Inside a welded steel box column, four cross walls must keep the section from distorting. The column is 376 x 476 mm inside, with 20 mm radii in its corners. It is made of two channels, and each wall slides into the first one between the faces that are 476 apart, before the second closes the box.

The worst-placed wall stands behind the joint of an overhanging head, which pushes with 10 kN on the middle 296 mm of one 476 mm side. Cables and hoses climb the column and need a clear way of at least 160 x 260 mm at its centre, the long way parallel to that side. The top wall also carries a light cover on two M6 posts, 130 mm either side of the centre, along the 376 mm direction. We want one pattern for all four places: 120 a year.

One flat pattern in 12 mm S235, laser-cut, serves all four places and welds readily to the first channel, whose back is the loaded side. The second channel then hides the wall's other edges, which stay unwelded; the column's two long seams tie it to the first, which the wall holds square. It measures 376 x 475.4 mm. The 0.3 mm gap on each side lets it slide between the channel's walls. Its corners are cut off by 20 x 20 mm, which clears the column's inside radii by about 6 mm.

The window for the cables is 180 x 300 mm with 40 mm corner radii. That leaves a rim 98 mm deep behind the loaded side. As a beam over 300 mm it sees 10,000 × 300 / 8 = 375 N m, or about 20 MPa, so the window costs little strength.

Two M6 threads for the cover's posts sit in the rim, 40 mm from the window's edge. Only the top wall uses them, but cutting them in all four avoids a second part.

CAD program (CadQuery, mm):

```python
"""Diaphragm."""

import cadquery as cq

EDGE_BREAK = 0.3  # chamfer of cut edges

COLUMN_X, COLUMN_Y, PLATE, COLUMN_BEND = 200, 250, 12, 20
TOP_COVER_POSTS = [(x, 0) for x in (-130, 130)]
INSIDE_X, INSIDE_Y = COLUMN_X - PLATE, COLUMN_Y - PLATE - 0.3

window = cq.Workplane("XY").rect(180, 300).extrude(PLATE).edges("|Z").fillet(40)

result = (
    cq.Workplane("XY")
    .rect(2 * INSIDE_X, 2 * INSIDE_Y)
    .extrude(PLATE)
    .edges("|Z")
    .chamfer(COLUMN_BEND)
    .cut(window)
    .faces("|Z")
    .edges()
    .chamfer(EDGE_BREAK)
    .faces(">Z")
    .workplane(origin=(0, 0, PLATE))
    .pushPoints(TOP_COVER_POSTS)
    .hole(6)
)
```
